Each side panel of a model truck has a window in its folded front end. This part covers it: air may pass, stones may not. Sizes in mm from the panel's fold, with height above the floor.

- The window's corners are (14, 118), (52, 118), (45, 89) and (17, 89).
- The panel is 1 mm polycarbonate with four 3.6 mm holes at (9, 121), (57.5, 121), (48, 85) and (14.5, 85).
- The panel's own edge runs from (59, 77) to (81, 136), and its top is at 136 or higher.
- Stones over 4 mm must stay out.
- It is fixed from outside and should look riveted.
- Gravel hits it in use.
- Left and right panels are mirror images, but we want one part for both: 10,000 a year.

A flat ABS plate, 1.5 mm thick, is glued over the window. It overlaps the window by at least 7 mm all round, which gives the glue its area.

Four 3.2 mm studs drop into the panel's holes and locate it. They stand 0.8 mm out of both faces, so the plate can be turned over for the other side of the truck, and the outer ones pass for rivets.

The openings are diamonds, 3.7 mm between opposite sides, so a 4 mm stone stays out. The webs between them are 1.1 mm wide. Such a mesh is soft over the whole window, so a solid band, 4 mm wide, crosses it from the upper stud near the fold to the lower one at the far end and splits it into two triangles. Rows of 1.2 mm holes mark the band and the frame. Every opening is straight, so a two-part mould is enough.

The part in FreeCAD (millimetres):

```python
"""Front side grille."""

from math import dist

import FreeCAD as App
import Part
from FreeCAD import Vector

GRILLE_T = 1.5
SIDE_GRILLE = [(4, 125), (63, 125), (51, 81), (10, 81)]
SIDE_STUDS = [(9, 121), (57.5, 121), (48, 85), (14.5, 85)]
STUD_D = 3.2


def outline(points):
    wire = Part.makePolygon([Vector(x, y, -GRILLE_T / 2) for x, y in [*points, points[0]]])
    return Part.Face(wire)


corners, studs = SIDE_GRILLE, SIDE_STUDS
thickness = Vector(0, 0, GRILLE_T)
across, up = 3.4, 6.8
spots = [(i * across, (j + i % 2 / 2) * up) for i in range(1, 19) for j in range(12, 19)]
spots = [spot for spot in spots if all(dist(spot, stud) > 3.6 for stud in studs)]
dots = [
    (a[0] + (b[0] - a[0]) * k / 5, a[1] + (b[1] - a[1]) * k / 5)
    for a, b in [*zip(studs, studs[1:] + studs[:1]), (studs[0], studs[2])]
    for k in range(1, 5)
]

# A mesh plate with both faces alike: the studs behind it sit in the panel's holes.
result = outline(corners).extrude(thickness)
result = result.makeFillet(5, [e for e in result.Edges if e.BoundBox.ZLength > GRILLE_T / 2])

for k in (1, 2):
    field = outline([studs[0], studs[k + 1], studs[k]]).makeOffset2D(-2, 2).extrude(thickness)
    solid = field.Solids[0]
    inside = [spot for spot in spots if solid.isInside(Vector(*spot, 0), 1e-6, True)]
    r = 5.2 / 2
    openings = Part.makeCompound(
        [
            outline([(x + r, y), (x, y + r), (x - r, y), (x, y - r)]).extrude(thickness)
            for x, y in inside
        ]
    )
    result = result.cut(openings.common(field))

result = result.fuse(
    [
        Part.makeCylinder(STUD_D / 2, GRILLE_T + 1.6, Vector(x, y, -GRILLE_T / 2 - 0.8))
        for x, y in studs
    ]
)
result = result.cut([Part.makeCylinder(1.2 / 2, 2, Vector(x, y, -1)) for x, y in dots])
result = result.removeSplitter()
Part.show(result)
```
